A user's finger has to work a tact switch on a board inside a window cleaning robot, built 100,000 times a year, through a fixed guide. From the board's face, the guide has a bore of 12.4 mm at its top, 11.7 mm up, widening to 12.56 mm at a downward-facing shoulder 6.2 mm up; below that it is 15.2 mm across. The switch body is 6 mm square and 3.5 mm high, with a 3.5 mm plunger whose top is at 5 mm and which travels 0.3 mm at 2.6 N. A coil spring of 5.5 mm outside and 4.5 mm inside diameter, 9 mm long when free and with a rate of 1.1 N/mm, stands on the switch body and should press the button up with about 2 N, so that vibration never touches the plunger.

Squeezed by 1.9 mm, to 7.1 mm, the spring presses with 2.1 N. It starts at 3.5 mm, so the underside of the button's roof goes at 10.6 mm. A roof of 1.4 mm brings the top to 12 mm, just 0.3 mm above the guide, where a finger finds it but a knock hardly does.

A stem of 2.2 to 2.4 mm hangs from the roof inside the spring and stops at 5.5 mm, 0.5 mm above the plunger. With the switch's own 0.3 mm, the full travel is 0.8 mm.

The body is 12.1 mm across at its foot and 11.9 mm at the top, which leaves about 0.2 mm a side in the guide. A 14 mm flange, 1 mm thick, stops under the shoulder. It is a simple ABS moulding that parts at the flange and has everything else in line of draw.

CAD program (FreeCAD, mm):

```python
"""Button, the same way up as in the brief; the board's face is at z = KEY_Z + BOARD_T = 64.6."""

import FreeCAD as App
import Part
from FreeCAD import Vector

BUTTON_R = 6
BUTTON_Z = 76.6
BUTTON_STOP_Z = 70.8
BUTTON_ROOF_Z = 75.2
BUTTON_PLAY = 0.5
PLUNGER_H = 5
BOARD_T = 1.6
KEY_Z = 63


def turned(points):
    """A section (radius, z) revolved about an upright axis."""
    outline = Part.makePolygon([Vector(x, 0, z) for x, z in points + points[:1]])
    return Part.Face(outline).revolve(Vector(0, 0, 0), Vector(0, 0, 1), 360)


foot, tip, r = BUTTON_STOP_Z - 1, KEY_Z + BOARD_T + PLUNGER_H + BUTTON_PLAY, BUTTON_R
p = turned([(0, tip), (1.1, tip), (1.2, BUTTON_ROOF_Z), (r - 1.4, BUTTON_ROOF_Z), (r - 1.25, foot), (r + 1, foot), (r + 0.97, BUTTON_STOP_Z),
            (r + 0.05, BUTTON_STOP_Z), (r - 0.05, BUTTON_Z), (0, BUTTON_Z)])
rim = [e for e in p.Edges if isinstance(e.Curve, Part.Circle) and abs(e.CenterOfMass.z - BUTTON_Z) < 0.01]

result = p.makeFillet(0.8, rim)
Part.show(result)
```
